An arm of a folding quadcopter, used at front and rear, carries motor, gears, leg and guard. Datum: rotor axis, x outward, ground z 0, mm.
- Hinge: 6 mm post at x −57, between faces z 24.6 (the post's 7.7 mm foot) and 34.2, with a 1.5 cord ring on top. It folds clockwise, 105° or 133°; a wall 4 behind the post's axis stops it open, and a sprung finger at radius 4.9, 170° from x, clicks.
- Motor 8.5 x 20, shaft up, at x −10.5, top face z 31.85; lower rotor bearing 6 x 2 from z 30.9.
- Gear cap: 22.26 across, z 33 to 35.4, with a lobe 9.8 wide that reaches over the arm to x −16.9; screws (0, ±10.9).
- Leg and wire cover meet it at z 25.7; screws (0, ±8.5), (−32, 0). These and the cap's are thread-forming, 1.4 x 5.
- Guard plug, 12.2 wide, z 27.3 to 31.75, enters from +x to x −2.2 and hooks at x 3.6.
- Four wires leave on the hinge's −y side.
- 20 N up at x −11; 200,000 a year.

Gears need their centres held, so one moulding carries the motor, the lower bearing and the bore that centres the cap. It is ABS, hollow from below, with 1.15 mm walls and a closed roof.

The motor pushes up into a closed sleeve where eight straight ribs grip it with 0.09 mm interference. The cap's bore is 22.2 mm and straight, a light press, so both bearings line up.

The landing load makes 20 N x 46 mm = 0.92 N m at the hinge, just where the side wall must open for the wires. Two 1.2 mm webs, as deep as the whole arm there, carry the moment past the opening and run out gradually toward the pod.

The root is round so that it can swing, except for a square heel that meets the stop. Three ridges on the hub serve the open position and both fold angles, so the same arm fits front and rear. In the pod, two walls guide the guard's plug, a ledge takes its catch, and a rib refuses it upside down.

The part in FreeCAD (millimetres):

```python
"""Arm B."""

import math
import FreeCAD as App
import Part
from FreeCAD import Vector

ARM_L = 57  # hinge to rotor
FOLD, FOLD_OUTER = 133, 105  # the rear arms swing in to the body, then the front ones to their stops outside them
WALL = 1.15
THIN = 1.0
PLAY = 0.1
SMALL_PILOT = 1.1
PILOT_DEEP = 4.7  # for the small screws
HEEL = 4  # the arm's square heel, behind the hinge
PIVOT_D = 6
HUB_D = 8.4
DETENT_AT = 190
RIDGE_R, RIDGE_Z, RIDGE_LAND = 5.5, 30.2, 0.3
ARM_W, ARM_LOW, ARM_SPLIT, ARM_TOP, ARM_BEVEL = 12, 24.6, 25.7, 33, 0.6
ARM_STEP, ARM_STEP_Z = 0.25, 30.3  # a line along each side, where the arm narrows
ARM_ROOF = ARM_TOP - WALL
WIRE_GATE, GATE_CORNER = 7.5, 2  # the folding side is open this far from the hinge, for the wires; its wall runs round into the roof
WEBS, WEB_RUN = [(-1.4, -0.2, -34), (0.9, 2.1, -36.5)], 8  # two webs carry the moment past that gate: their faces, their outer ends, and the length that they run out over
COVER_FROM = -48
COVER_SCREW = -32
KEEPER_X = -42.5  # ribs of arm and cover grip the wires here
BOSS_Z = 27.1
POD_R, RIM_Z = 12.5, 35.4
CAP_R = 11.1
CAP_SCREW = 10.9
LOBE_R = 4.9
LEG_SCREW = 8.5
MODULE = 0.35
PINION_TEETH = 9
WHEEL_TEETH = 51
CENTRES = MODULE * (PINION_TEETH + WHEEL_TEETH) / 2
MOTOR_D = 8.5
MOTOR_GRIP, SLEEVE_NOTCH = 0.09, 29.3  # interference of the sleeve's ribs across the can; top of its notch for the wires
BEARING_D = 6
BEARING_LOW = 30.9
BEARING_BOSS_R, BEARING_BOSS_Z = 4.1, 29.9
PRONG_OUT = 6.1
PRONG_TIP = -2.2
PRONG_Z = 27.3
CATCH_W = 4.2
CATCH_Z = 27.65
CATCH_T = 1.3
LEDGE_X = 3.6
WIRE_Z = 27.7


def tan(degrees):
    return math.tan(math.radians(degrees))


def polar(r, degrees):
    return Vector(r * math.cos(math.radians(degrees)), r * math.sin(math.radians(degrees)), 0)


def post(x, y, d, z0, z1, draft=0.6):
    """A round boss or core pin: d across at z0, narrowing toward z1."""
    high = abs(z1 - z0)
    base, way = Vector(x, y, z0), Vector(0, 0, 1 if z1 > z0 else -1)
    if draft:
        return Part.makeCone(d / 2, d / 2 - high * tan(draft), high, base, way)
    return Part.makeCylinder(d / 2, high, base, way)


def lead_in(x, y, d, z, way, deep=0.3):
    """The chamfer at the mouth of a hole of that diameter, which runs up (1) or down (-1) from z."""
    return post(x, y, d + 2 * deep - 0.04, z, z + way * deep, 45)


def pin(x, y, d, z0, z1, draft, point):
    """A post whose end at z1 is chamfered."""
    solid = post(x, y, d, z0, z1, draft)
    return solid.makeChamfer(point, [e for e in solid.Edges if abs(e.CenterOfMass.z - z1) < 0.01])


def across_y(y0, y1, *points):
    """A prism from y0 to y1 of an outline in x and z."""
    return Part.Face(outline(*((x, y0, z) for x, z in points))).extrude(Vector(0, y1 - y0, 0))


def outline(*points):
    corners = [Vector(*p) for p in points]
    return Part.makePolygon(corners + corners[:1])


def rib(x0, x1, y0, y1, z0, z1, draft=0.6):
    """A rib, pad or window: that rectangle at z0, narrowing toward z1."""
    i = abs(z1 - z0) * tan(draft)
    start = outline((x0, y0, z0), (x1, y0, z0), (x1, y1, z0), (x0, y1, z0))
    end = outline((x0 + i, y0 + i, z1), (x1 - i, y0 + i, z1), (x1 - i, y1 - i, z1), (x0 + i, y1 - i, z1))
    return Part.makeLoft([start, end], True, True)


def block(x0, x1, y0, y1, z0, z1):
    return Part.makeBox(abs(x1 - x0), abs(y1 - y0), abs(z1 - z0), Vector(min(x0, x1), min(y0, y1), min(z0, z1)))


def both_sides(*solids):
    return [*solids, *(s.mirror(Vector(0, 0, 0), Vector(0, 1, 0)) for s in solids)]


def ridge(angle):
    """A detent's ridge, at that angle about the hinge, with flanks at 45 degrees."""
    tip, root = RIDGE_R, HUB_D / 2 - 0.7
    half = RIDGE_LAND / 2 + RIDGE_R - root
    plan = outline((root, -half, 0), (tip, -RIDGE_LAND / 2, 0), (tip, RIDGE_LAND / 2, 0), (root, half, 0))
    solid = Part.Face(plan).extrude(Vector(0, 0, ARM_ROOF - RIDGE_Z))
    solid.Placement = App.Placement(Vector(-ARM_L, 0, RIDGE_Z), App.Rotation(Vector(0, 0, 1), angle))
    return solid


def arm_plan(width, radius, blend, start, z):
    """A strip from x = start into the round pod."""
    half = width / 2
    cy = half + blend
    cx = -math.sqrt((radius + blend) ** 2 - cy ** 2)
    # Points of the blend on the +y side: at the pod, halfway and at the strip
    centre = Vector(cx, cy, 0)
    to_pod = Vector(-cx, -cy, 0).normalize()
    to_middle = (to_pod + Vector(0, -1, 0)).normalize()
    at_pod = centre + to_pod * blend
    middle = centre + to_middle * blend

    def up(x, y):
        return Vector(x, y, z)

    edges = [
        Part.LineSegment(up(start, -half), up(cx, -half)),
        Part.Arc(up(cx, -half), up(middle.x, -middle.y), up(at_pod.x, -at_pod.y)),
        Part.Arc(up(at_pod.x, -at_pod.y), up(radius, 0), up(at_pod.x, at_pod.y)),
        Part.Arc(up(at_pod.x, at_pod.y), up(middle.x, middle.y), up(cx, half)),
        Part.LineSegment(up(cx, half), up(start, half)),
        Part.LineSegment(up(start, half), up(start, -half)),
    ]
    return Part.Wire([e.toShape() for e in edges])


def drafted_arm(width, radius, blend, start, z0, z1, draft=0.8, bevel=0):
    """The arm's plan at z0, drawn up to z1 and narrowing on the way, with a bevel round its top."""
    side = z1 - bevel * math.cos(math.radians(draft))
    sections = [(z0, 0), (side, (side - z0) * tan(draft))]
    if bevel:
        sections.append((z1, (z1 - z0) * tan(draft) + bevel))
    return Part.makeLoft([arm_plan(width - 2 * i, radius - i, blend + i, start + i, z) for z, i in sections], True, True)


def guard_window():
    return rib(PRONG_TIP - 1, POD_R + 2, -PRONG_OUT - 0.12, PRONG_OUT + 0.12, ARM_SPLIT, ARM_ROOF, 0.5)


def arm_rooms():
    """The channel and the pod's lower chamber, the wire gate at the hinge and the guard's window."""
    channel = drafted_arm(ARM_W - 2 * WALL, POD_R - WALL - 0.05, 4.2, -ARM_L - 8, ARM_SPLIT, ARM_ROOF)
    gate = rib(-ARM_L - 8, -ARM_L + WIRE_GATE, -3, ARM_W / 2 + 2, ARM_SPLIT, ARM_ROOF)
    corner = [e for e in gate.Edges if abs(e.CenterOfMass.z - ARM_ROOF) < 0.01 and e.CenterOfMass.x > -ARM_L + WIRE_GATE - 1]
    return [channel, gate.makeFillet(GATE_CORNER, corner), guard_window()]


def hinge_bore():
    return post(-ARM_L, 0, PIVOT_D + 2 * PLAY, ARM_LOW, ARM_TOP, 0.5)


def arm_top_bores():
    """Holes that are cored from above: the bearing's seat and the cap screws' pilots."""
    return [post(0, 0, BEARING_D - 0.04, ARM_TOP, BEARING_LOW, 0), *(post(0, y, SMALL_PILOT + 0.05, RIM_Z, RIM_Z - PILOT_DEEP) for y in (-CAP_SCREW, CAP_SCREW))]


def make_arm_a():
    arm = drafted_arm(ARM_W - 2 * ARM_STEP, POD_R - 0.3 - ARM_STEP, 3.5 + ARM_STEP, -ARM_L - 8, ARM_SPLIT, ARM_TOP, bevel=ARM_BEVEL)
    arm = arm.fuse(drafted_arm(ARM_W, POD_R - 0.3, 3.5, -ARM_L - 8, ARM_SPLIT, ARM_STEP_Z)).removeSplitter()
    pod = post(0, 0, 2 * POD_R, ARM_SPLIT, RIM_Z, 0.8)
    pod = pod.makeFillet(0.4, [e for e in pod.Edges if abs(e.CenterOfMass.z - RIM_Z) < 0.01])
    arm = arm.fuse(pod).removeSplitter()
    # The root is round, but for the heel that stops the open arm
    root = block(-ARM_L - 10, -ARM_L, -ARM_W, ARM_W, ARM_SPLIT, ARM_SPLIT + 10)
    root = root.cut(Part.makeCylinder(ARM_W / 2 + 0.05, 10, Vector(-ARM_L, 0, ARM_SPLIT)))
    root = root.cut(block(-ARM_L - HEEL, -ARM_L, -ARM_W, 0, ARM_SPLIT, ARM_SPLIT + 10))
    arm = arm.cut(root)
    for room in arm_rooms():
        arm = arm.cut(room)
    arm = arm.fuse(rib(-ARM_L - HEEL, COVER_FROM - 0.2, -ARM_W / 2, -ARM_W / 2 + WALL, ARM_SPLIT, ARM_LOW)).removeSplitter()
    # Hub, tied to roof and wall, with a ridge for the open and for each folded position
    arm = arm.fuse([post(-ARM_L, 0, HUB_D, ARM_ROOF, ARM_LOW), rib(-ARM_L - 0.6, -ARM_L + 0.6, -ARM_W / 2 + 0.5, -3.5, ARM_ROOF, ARM_SPLIT)]).removeSplitter()
    arm = arm.fuse([ridge(DETENT_AT - fold) for fold in (0, FOLD_OUTER, FOLD)]).removeSplitter()
    # The webs have the arm's whole depth at the gate
    for y0, y1, end in WEBS:
        web = rib(-ARM_L + 2.6, end, y0, y1, ARM_ROOF, ARM_LOW)
        web = web.cut(across_y(-ARM_W, ARM_W, (COVER_FROM - 1.4, ARM_LOW), (COVER_FROM - 0.2, ARM_SPLIT + PLAY), (end - WEB_RUN, ARM_SPLIT + PLAY), (end, ARM_ROOF - 0.5), (end, ARM_LOW)))
        arm = arm.fuse(web).removeSplitter()
    # Two ribs lie over the wires; the first also ties the wall's end, which meets the folded arm's stop
    arm = arm.fuse([rib(x - 0.6, x + 0.6, WEBS[1][0] + 0.5, ARM_W / 2 - 0.6, ARM_ROOF, WIRE_Z + 1.15) for x in (WIRE_GATE - ARM_L + 0.8, KEEPER_X)]).removeSplitter()
    # Gear chamber, a straight bore that centres the cap, open toward the arm for its lobe
    arm = arm.cut([post(0, 0, 2 * CAP_R, RIM_Z, ARM_TOP, 0), lead_in(0, 0, 2 * CAP_R, RIM_Z, -1), block(-POD_R - 1, 0, -LOBE_R - PLAY, LOBE_R + PLAY, ARM_TOP, RIM_Z)])
    # The motor's sleeve, a closed ring with a notch for the wires; eight straight ribs with pointed ends grip the can
    arm = arm.fuse([post(-CENTRES, 0, MOTOR_D + 2.4, ARM_ROOF, ARM_SPLIT), rib(-14.6, -11, -5.4, 5.4, ARM_ROOF, ARM_SPLIT)]).removeSplitter()
    arm = arm.cut(post(-CENTRES, 0, MOTOR_D + 0.3, ARM_SPLIT, ARM_ROOF, 0.55))
    crests = [Vector(-CENTRES, 0, 0) + polar((MOTOR_D - MOTOR_GRIP + THIN) / 2, a) for a in range(0, 360, 45)]
    arm = arm.fuse([pin(p.x, p.y, THIN, ARM_ROOF, ARM_SPLIT + 0.2, 0, 0.3) for p in crests]).removeSplitter()
    arm = arm.cut(rib(-17, -12, -2.4, 2.4, ARM_SPLIT, SLEEVE_NOTCH))
    # Side walls of the guard's socket, the ledge that its catch hooks behind, and a rib that refuses it upside down
    arm = arm.fuse([wall.cut(guard_window()) for wall in both_sides(rib(0, 9.7, PRONG_OUT, PRONG_OUT + 1.25, ARM_ROOF, PRONG_Z))]).removeSplitter()
    arm = arm.fuse([rib(LEDGE_X - 0.03, LEDGE_X + 1.3, -CATCH_W / 2, CATCH_W / 2, ARM_ROOF, CATCH_Z + CATCH_T + PLAY), rib(LEDGE_X + 0.5, POD_R - 0.3, -0.5, 0.5, ARM_ROOF, BEARING_BOSS_Z + 0.2)]).removeSplitter()
    # Bearing boss and screw bosses
    arm = arm.fuse(post(0, 0, 2 * BEARING_BOSS_R, ARM_ROOF, BEARING_BOSS_Z, 0)).removeSplitter()
    arm = arm.fuse(both_sides(post(0, CAP_SCREW, 2.8, ARM_TOP, RIM_Z), post(0, LEG_SCREW, 3, ARM_ROOF, BOSS_Z), rib(-1.3, 1.3, LEG_SCREW, POD_R - 0.6, ARM_ROOF, RIM_Z - PILOT_DEEP - THIN))).removeSplitter()
    arm = arm.fuse(both_sides(rib(-0.55, 0.55, LEG_SCREW, POD_R - 0.6, ARM_ROOF, BOSS_Z + 0.3))).removeSplitter()
    arm = arm.fuse(post(COVER_SCREW, 0, 3, ARM_ROOF, BOSS_Z)).removeSplitter()
    arm = arm.cut([post(x, y, SMALL_PILOT + 0.05, BOSS_Z, BOSS_Z + PILOT_DEEP) for x, y in ((COVER_SCREW, 0), (0, LEG_SCREW), (0, -LEG_SCREW))])
    arm = arm.cut([*arm_top_bores(), hinge_bore(), post(0, 0, 5, BEARING_BOSS_Z, ARM_TOP, 0), post(-CENTRES, 0, 5.4, ARM_ROOF, ARM_TOP, 0)])
    arm = arm.cut([lead_in(0, 0, BEARING_D, ARM_TOP, -1), lead_in(-ARM_L, 0, PIVOT_D + 2 * PLAY, ARM_LOW, 1)])
    return arm.removeSplitter()


result = make_arm_a().mirror(Vector(0, 0, 0), Vector(0, 1, 0))
Part.show(result)
```
